- Closes the front of the electrical box in a ventilation unit and carries the door switch.
- Datum: the partition at the box's right (its left face), the underside of the box's floor, and the rear face of a steel flange that runs left from the partition for 19 mm.
- Box: outer left side 81 mm left of the partition; ceiling 147 mm up.
- The flange has clear holes for two 3.5 mm tapping screws from the front, 10 mm left, 19 and 136 mm up.
- Door switch: clips into a 14 × 28 mm opening in 1 mm sheet, centred 47 mm left and 78 up. The door pushes it straight back.
- The circuit board inside sheds about 4 W to the air outside.
- A technician takes the cover off without moving the partition.
- 4,000 a year.

The switch clips into 1 mm sheet, which settles the thickness. I use galvanised steel, laser-cut with one fold.

The flange is fixed and the screws come from the front, so the cover goes behind it. It laps 13 mm under the flange and has 2.6 mm pilot holes for the threads. With the screws out it slides left until it is free, then comes forwards.

At the left the sheet turns back 14.5 mm and laps outside the box, which steadies that edge without more screws. The cover is 146 mm high and stops 1 mm short of the ceiling.

A slot 100 mm long is cut through the bend, where it opens both to the front and to the side. It lets the board's heat out.

The part in CadQuery (millimetres):

```python
"""Switch cover. Carries the door switch. With two screws out it slides left and comes off, and opens the electrical box.
x runs right, y back and z up; the brief's datum lies at x = -1, y = 3, z = 360."""

import cadquery as cq

T = 1  # sheet; every bend has an inside radius of one thickness
H = T / 2
LAP = 14
Y_FACE = 2.5
Z_CEILING = 507.5
PILOT = 2.6
BOX_X = -81.5
BOX_FOOT = 360.5
SWITCH_X = -48
SWITCH_Z = 438
SWITCH_W = 14
SWITCH_H = 28

LID_SCREWS = [(-11, z) for z in (379, 496)]


def block(x0, x1, y0, y1, z0, z1):
    return cq.Workplane("XY", origin=(x0, y0, z0)).box(x1 - x0, y1 - y0, z1 - z0, centered=False)


x, y = BOX_X - T, Y_FACE + T
z0, z1 = BOX_FOOT - H, Z_CEILING - 1.5
bend_x, bend_y = x + H + T, y + H + T

cover = (
    cq.Workplane("XY", origin=(0, 0, z0))
    .moveTo(-7, y - H)
    .lineTo(bend_x, y - H)
    .tangentArcPoint((x - H, bend_y), relative=False)
    .lineTo(x - H, y + LAP)
    .lineTo(x + H, y + LAP)
    .lineTo(x + H, bend_y)
    .tangentArcPoint((bend_x, y + H), relative=False)
    .lineTo(-7, y + H)
    .close()
    .extrude(z1 - z0)
)

cooling_slot = block(x - T, x + 5, y - T, y + 3, 387, 487)
switch_opening = block(
    SWITCH_X - SWITCH_W / 2, SWITCH_X + SWITCH_W / 2,
    0, y + T,
    SWITCH_Z - SWITCH_H / 2, SWITCH_Z + SWITCH_H / 2,
)
screw_holes = (
    cq.Workplane("XZ", origin=(0, Y_FACE - H, 0))
    .pushPoints(LID_SCREWS)
    .circle(PILOT / 2)
    .extrude(-4)
)

result = cover.cut(cooling_slot).cut(switch_opening).cut(screw_holes)
```
